This is the piece that holds a locker door shut. It sits on the end of a bought latch's spindle and makes a quarter turn with it, 1,000 a year.

Take the spindle's axis as datum, with z 0 at the face toward the door and z pointing into the locker. The spindle ends in a 7 mm square, and an M5 screw with a 10 mm washer holds the piece on. Shut, it points along x and bears at z 0 on a post's folded ledge. The ledge's rounded edge starts at x 38.5 and is flat from x 40.5. The side wall is at x 82. Turned a quarter, everything must lie within 38 mm of the axis in x, so that the door can open.

The door may stand up to 2 mm proud when the user starts to turn. A pull on it puts 100 N on the ledge's edge.

Bending decides the thickness. The 100 N acts 40 mm from the axis, and the weakest section is across the square hole, where a 30 mm wide arm has 22.8 mm left. At 3 mm thick that is 4,000 / 34 mm³ = 117 N/mm², inside the 140 I allow for soft galvanised steel. At 2 mm it would be over 250.

The arm runs flat to about 46 mm, so some 6 mm of it lies on the flat of the ledge. From there the last 13 mm bends away by 15 degrees. That lead-in lifts the tip by 3.4 mm, catches a door that stands proud and draws it in as the knob turns.

Turned a quarter, only half the 30 mm width points toward the post, well inside the limit.

The hole is 7.2 mm square for an easy fit. The blank is laser cut, bent once and tumbled, with 6 mm corner radii.

The part in OpenSCAD (millimetres):

```openscad
// Cam.

$fn = 96;
eps = 0.01;

RUN = 0.2; // running play in the latch
SQUARE = 7;
CAM_T = 3;
CAM_W = 30;
CAM_REACH = 47;
CAM_R = 6;
RAMP_L = 13; // lead-in at the cam's tip
RAMP_ANGLE = 15;
BEND_R = 1.5 * CAM_T; // at the sheet's middle line
BEND_X = CAM_REACH - BEND_R * tan(RAMP_ANGLE / 2);
TIP_X = CAM_REACH + RAMP_L * cos(RAMP_ANGLE);
TIP_Z = CAM_T / 2 + RAMP_L * sin(RAMP_ANGLE);
BEND_STEPS = 8;

// The point of the bend at a radius and an angle from its start.
function bend(r, angle) =
    [BEND_X + r * sin(angle), CAM_T / 2 + BEND_R - r * cos(angle)];

r_out = BEND_R + CAM_T / 2;
r_in = BEND_R - CAM_T / 2;
dx = CAM_T / 2 * sin(RAMP_ANGLE);
dz = CAM_T / 2 * cos(RAMP_ANGLE);

// The bent sheet, seen from the side
module profile() {
    polygon(concat(
        [[-CAM_W / 2, 0]],
        [for (i = [0 : BEND_STEPS]) bend(r_out, RAMP_ANGLE * i / BEND_STEPS)],
        [[TIP_X + dx, TIP_Z - dz], [TIP_X - dx, TIP_Z + dz]],
        [for (i = [BEND_STEPS : -1 : 0]) bend(r_in, RAMP_ANGLE * i / BEND_STEPS)],
        [[-CAM_W / 2, CAM_T]]
    ));
}

// Cutter that rounds both corners of a sheet that ends at x = 0
module round_corners() {
    for (side = [0, 1])
        mirror([0, side, 0])
            translate([-CAM_R, CAM_W / 2 - CAM_R, 0])
                linear_extrude(CAM_T + 2 * eps, center = true)
                    difference() {
                        square(CAM_R + eps);
                        circle(CAM_R);
                    }
}

// Turns behind the right post's ledge; its tip is bent back as a lead-in
module cam() {
    difference() {
        rotate([90, 0, 0])
            linear_extrude(CAM_W, center = true)
                profile();

        translate([-CAM_W / 2, 0, CAM_T / 2])
            mirror([1, 0, 0])
                round_corners();

        translate([TIP_X, 0, TIP_Z])
            rotate([0, -RAMP_ANGLE, 0])
                round_corners();

        translate([0, 0, CAM_T / 2])
            cube([SQUARE + RUN, SQUARE + RUN, CAM_T + 2 * eps], center = true);
    }
}

cam();
```
